Above the incubator's warm chamber sits a steel floor, and on it stand the power supply and the heater's relay. Both should be shielded from the heat coming up through that floor, which can reach 65 °C.

Zero is the floor's centre, on its top face; x runs right, y back. The two units stand 8 mm above the floor on round standoffs of 7.1 mm, at (±72, 228), (-153.8, 240) and (-106.2, 240). The supply covers 129 × 97 mm round (0, 228), the relay 35 × 45 mm round (-130, 240).

Keep clear of these:
- a 7 mm hexagonal pillar at (-134, 184)
- nuts 8 mm across at (-172, 179) and (-172, 201)
- an earth terminal at (125, 215)
- the floor's rear edge at y = 285
- a small fan over x = -145 to -95, behind y = 276, whose lower edge is 6.5 mm above the floor.

The shield goes in before the units. One per cabinet, 400 a year.

I use a pad of self-adhesive silicone foam, which stands far more than 65 °C and needs no fixings. It is 6 mm thick: that passes under the fan with 0.5 mm to spare and leaves 2 mm of air below the two units.

One rectangle of 260 × 90 mm serves both, so a simple steel-rule die cuts it. It runs from x = -165 to 95 and from y = 192 to 282. On the left it stays 3 mm from the nuts, and at the rear 3 mm inside the floor's edge. The front edge passes 4 mm behind the pillar. This leaves the front 12.5 mm of the supply without foam beneath it, which I accept for a straight edge.

Four 8 mm holes fit over the 7.1 mm standoffs with about 0.5 mm of play all round. They place the pad while it is stuck down, and little bare steel is left round them.

The part in CadQuery (millimetres):

```python
"""Floor lagging."""

import cadquery as cq

LAG_T = 6
PAD_AT = (-35, 237)
PAD = (260, 90)
SUPPLY_AT = (0, 228)
RELAY_AT = (-130, 240)
SUPPLY_EARS = 72
RELAY_EARS = 23.8
LAG_HOLES = {"roof": 21, "floor": 8}


def ears(at, reach):
    return [(at[0] - reach, at[1]), (at[0] + reach, at[1])]


def unit_standoffs():
    return ears(SUPPLY_AT, SUPPLY_EARS) + ears(RELAY_AT, RELAY_EARS)


lagging = (
    cq.Workplane("XY")
    .moveTo(*PAD_AT)
    .rect(*PAD)
    .extrude(LAG_T)
    .cut(
        cq.Workplane("XY")
        .pushPoints(unit_standoffs())
        .circle(LAG_HOLES["floor"] / 2)
        .extrude(LAG_T)
    )
)

result = lagging
```
